Twenty-eight of these cross a conveyor's belt and push steel chips along a floor; 5600 are made a year. Take x from the belt's middle, y along the travel from the middle of a chain link, z from the pins' line toward the floor, which lies at z = 22.7 mm. At each end a chain carries a holder 24 mm high, from x = 140 to 165 mm, with its front face at y = 2 mm and an 8.5 mm hole for an M8 bolt at x = 152 mm, z = 0. Chain plates begin at x = 170 mm, and from x = 165 mm to there the holder's foot reaches forward to y = 15 mm. The bolts' self-locking nuts are backed off half a turn, so that the bar can slide. The part must be able to rise 5 mm over a trapped chip. In a jam, 3450 N may press on its middle. At the sprockets the link's middle passes 48.3 mm from the shaft's axis; the shaft's radius is 17.5 mm, and from x = 148 mm hubs of radius 26 mm sit on it. All runs in coolant.

The jam decides the section. Between bolts 304 mm apart, 3450 N makes 262 Nm. A flat blade 42 x 4 mm has only 112 mm³ against that and would fold. A 38 mm flange on the trailing side raises it to about 1450 mm³, or 180 MPa. An angle also bends sideways, so I expect about 245 MPa, still to be tested. S355MC carries that and takes the bend's 4 mm inside radius. The bars are laser-cut, bent and oiled.

The blade lies in front of the holders, so the load presses on them and not on the bolts. Its edge at z = 21 mm leaves 1.7 mm to the floor, or about 1 mm once the bar has sunk by the bolts' play in slots and holders. Slots of 14 x 9 mm give the 5 mm of rise.

A risen bar would hit the hubs, so beyond x = 142 mm the heel is cut back by 10 mm, which leaves about 5.5 mm. Three notches in the edge let coolant run back.

CAD program (CadQuery, mm):

```python
"""Scraper bar. Blade with a stiffening flange on its trailing side; the slots let it ride over trapped chips, and coolant runs back through the notches.
The load presses it against the holders, not the screws. Dropped in its slots it still clears the hubs by 5.5 and the shaft by 4."""

import cadquery as cq

CLEAR = {4: 4.5, 5: 5.5, 6: 6.6, 8: 9, 10: 11}  # clearance holes by the screw's size, ISO 273
BAR_L, BAR_H, BAR_T, BAR_FLANGE = 328, 42, 4, 38  # a jam's 3450 N on the middle of one bar should give about 245 MPa
BAR_TIP, BAR_BACK = 21, 2  # scraping edge beyond the pins; back of the blade ahead of the link's middle
BAR_SCREW_X, BAR_FLOAT, BAR_NOTCH, BAR_NOTCHES = 152, 5, (10, 7), (-75, 0, 75)
BAR_RELIEF_X, BAR_RELIEF_H, BAR_RELIEF_R = 142, 10, 1.5  # the heel is cut back over the hubs
SIDES = (1, -1)  # near, far

face, heel = BAR_BACK + BAR_T, BAR_TIP - BAR_H

# folded sheet, one thickness inside the bend
bar = (
    cq.Workplane("YZ", origin=(-BAR_L / 2, 0, 0))
    .polyline([
        (face - BAR_FLANGE, heel),
        (face, heel),
        (face, BAR_TIP),
        (BAR_BACK, BAR_TIP),
        (BAR_BACK, heel + BAR_T),
        (face - BAR_FLANGE, heel + BAR_T),
    ])
    .close()
    .extrude(BAR_L)
)
bar = bar.edges("|X and >Y and <Z").fillet(2 * BAR_T)
bar = bar.edges(cq.selectors.NearestToPointSelector((0, BAR_BACK, heel + BAR_T))).fillet(BAR_T)

relief = (
    cq.Workplane("XZ", origin=(0, face, 0))
    .pushPoints([(side * (BAR_RELIEF_X + BAR_L / 2), heel + BAR_RELIEF_H - BAR_H / 2) for side in SIDES])
    .rect(BAR_L, BAR_H)
    .extrude(BAR_FLANGE)
    .edges("|Y")
    .fillet(BAR_RELIEF_R)
)

# screw slots and coolant notches through the blade
screw_slots = (
    cq.Workplane("XZ", origin=(0, face, 0))
    .pushPoints([(side * BAR_SCREW_X, BAR_FLOAT / 2) for side in SIDES])
    .slot2D(CLEAR[8] + BAR_FLOAT, CLEAR[8], 90)
    .extrude(BAR_T)
)
notches = (
    cq.Workplane("XZ", origin=(0, face, 0))
    .pushPoints([(x, BAR_TIP) for x in BAR_NOTCHES])
    .slot2D(*BAR_NOTCH, 90)
    .extrude(BAR_T)
)

result = bar.cut(relief).cut(screw_slots).cut(notches)
```
